On an adjustable zipper foot, this piece carries the hinged sole and shifts it 11.4 mm sideways. It slides in a seat 10.15 mm high with shoulders 0.78 mm deep. Take the seat's floor, its mid-height and the clamp screw's axis as datum. A 4.5 mm collar round that axis stands 0.7 mm off the floor, and a 9 mm washer clamps from behind. The sole's fork is 2.0 mm wide, with a 1.7 mm pin 16.2 mm below mid-height and 12.6 mm ahead of the floor; at the right-hand stop, seen from the front, its middle is 7.1 mm left of the axis. The fork's floor is 3.2 mm below the pin. The heel's top edge, 14.8 mm behind the pin and 0.7 mm below it, must rise through 8° of tilt. Keep clear of the fixed bracket, which reaches 9.2 mm below mid-height and 2.6 mm behind the floor, and of the clamp knob, which starts 11.9 mm behind it. The pin pushes up with 50 N. Yearly need: 200,000.

The pin sits low and ahead of the seat, with the fixed bracket in between, so the piece has to go back, down and forward again. I stamp it from 1.8 mm S355 strip with one right-angle bend and plate it with nickel. The bend stands the leg on edge, which is its strong way.

- **Arm:** 3.3 mm high. 50 N × 14.6 mm / 3.15 mm³ = 232 MPa with rounded edges, against a yield of 355. The throat has a 3.5 mm radius, because the stress peaks there.
- **Clearances:** the arm's top is 11.1 mm below mid-height, 1.9 mm under the bracket. Its underside is 1.8 mm above the pin, so the heel can rise by more than 8°. The leg's rear edge, at 11.8 mm, stays in front of the knob.
- **Nose:** it dips 2.7 mm below the pin, 0.5 mm off the fork's floor, round a 1.8 mm eye.
- **Slot:** 4.75 mm wide and 11.4 + 4.5 = 15.9 mm long. It is closed, so the collar stops the bar at both ends.
- **Bar:** 10 mm high, which leaves 0.15 mm of play.

The model, in FreeCAD:

```python
"""Slide bar. +x points ahead, +y to the right as seen from the front, +z up.

The origin is on the bar's front face (the seat's floor), at mid-height and on the leg's left face.
At the right-hand stop that face is 8.0 left of the clamp screw's axis.
"""

import math

import FreeCAD as App
import Part
from FreeCAD import Vector

shank_height = 18
claw_h, claw_gap = 4.5, 4
web_t = 1.5
channel_h = 7.6  # flat height of the fixed bracket's back, between its bent edges
notch_r = 0.8
screw_y = 18.2
thread_d = 3
collar_d = thread_d + web_t
edge_r = 0.3
slot_play = 0.25
bar_t, bar_h, bar_l, bar_corner_r, slot_w = 1.8, 10, 26.4, 1.2, collar_d + slot_play
leg_y, leg_back, leg_w, leg_top = 10.2, 11.8, 6.3, 4.3
arm_h, arm_over_pin, pin_x = 3.3, 1.8, 12.6
throat_r, nose_r, nose_front = 3.5, 6, 2.8
bar_bend_r, knee_r = 1.5, 6.5
nose_under, nose_back, nose_corner_r, eye_d = 2.7, 4, 0.9, 1.8
travel = 11.4  # set by the slot's length
pin_h = 4.5
claw_z = channel_h / 2 - claw_h - claw_gap / 2  # the screw that holds the bracket to the machine, from the slot's middle
drop = shank_height - claw_z - pin_h  # from the slot's middle down to the pin
slot_l, slot_y = travel + collar_d, screw_y - leg_y + travel / 2


def outline(corners):
    """A face through corners (x, y, radius)."""
    points = [Vector(x, y, 0) for x, y, r in corners]
    count = len(points)
    rounds = []
    for i, (x, y, r) in enumerate(corners):
        p = points[i]
        back = (points[i - 1] - p).normalize()
        ahead = (points[(i + 1) % count] - p).normalize()
        half = back.getAngle(ahead) / 2
        reach = r / math.tan(half)
        middle = p + (back + ahead).normalize() * (r / math.sin(half) - r)
        rounds.append((p + back * reach, middle, p + ahead * reach))
    edges = []
    for i, (start, middle, end) in enumerate(rounds):
        if corners[i][2]:
            edges.append(Part.Arc(start, middle, end).toShape())
        edges.append(Part.LineSegment(end, rounds[(i + 1) % count][0]).toShape())
    return Part.Face(Part.Wire(edges))


def sharp_edges(part):
    """The edges at which two faces meet in a corner."""
    faces = [(f, f.Edges) for f in part.Faces]

    def is_sharp(edge):
        middle = edge.valueAt((edge.FirstParameter + edge.LastParameter) / 2)
        normals = [f.normalAt(*f.Surface.parameter(middle)) for f, edges in faces if any(edge.isSame(e) for e in edges)]
        return len(normals) == 2 and normals[0].getAngle(normals[1]) > math.radians(20)

    return [e for e in part.Edges if is_sharp(e)]


def leg_corners():
    """The leg's outline (x, z, radius), from the bar's upper edge round the nose to its lower edge."""
    under, nose, front = arm_over_pin - drop, -nose_under - drop, leg_w - leg_back
    return [(front, bar_h / 2, knee_r), (-leg_back, leg_top, bar_corner_r), (-leg_back, under, knee_r),
            (pin_x - nose_back, under, throat_r / 2), (pin_x - nose_back / 2, nose, nose_corner_r), (pin_x + nose_front, nose, nose_corner_r),
            (pin_x + nose_front, under + arm_h, nose_r), (front, under + arm_h, throat_r), (front, -bar_h / 2, notch_r)]


mid, bend_x = bar_t / 2, -bar_t - bar_bend_r

leg = outline(leg_corners() + [(bend_x, -bar_h / 2, 0), (bend_x, bar_h / 2, 0)])
leg.rotate(Vector(0, 0, 0), Vector(1, 0, 0), 90)
leg = leg.extrude(Vector(0, bar_t, 0))

bar = outline([
    (bend_x - mid, 0, 0),
    (0, 0, bar_bend_r + bar_t),
    (0, bar_l, 0),
    (-bar_t, bar_l, 0),
    (-bar_t, bar_t, bar_bend_r),
    (bend_x - mid, bar_t, 0),
])
bar.translate(Vector(0, 0, -bar_h / 2))
bar = bar.extrude(Vector(0, 0, bar_h))

slot_r = slot_w / 2
slot_start, slot_end = slot_y - slot_l / 2 + slot_r, slot_y + slot_l / 2 - slot_r
slot = Part.Face(Part.Wire([
    Part.LineSegment(Vector(0, slot_start, -slot_r), Vector(0, slot_end, -slot_r)).toShape(),
    Part.Arc(Vector(0, slot_end, -slot_r), Vector(0, slot_end + slot_r, 0), Vector(0, slot_end, slot_r)).toShape(),
    Part.LineSegment(Vector(0, slot_end, slot_r), Vector(0, slot_start, slot_r)).toShape(),
    Part.Arc(Vector(0, slot_start, slot_r), Vector(0, slot_start - slot_r, 0), Vector(0, slot_start, -slot_r)).toShape(),
])).extrude(Vector(-bar_t, 0, 0))
eye = Part.makeCylinder(eye_d / 2, bar_t, Vector(pin_x, 0, -drop), Vector(0, 1, 0))

body = leg.fuse(bar).removeSplitter()
end_corners = [e for e in body.Edges if e.BoundBox.YMin > bar_l - 0.01 and e.BoundBox.ZLength < 0.01]
body = body.makeFillet(bar_corner_r, end_corners).cut(slot)
result = body.makeFillet(edge_r, sharp_edges(body)).cut(eye)
Part.show(result)
```
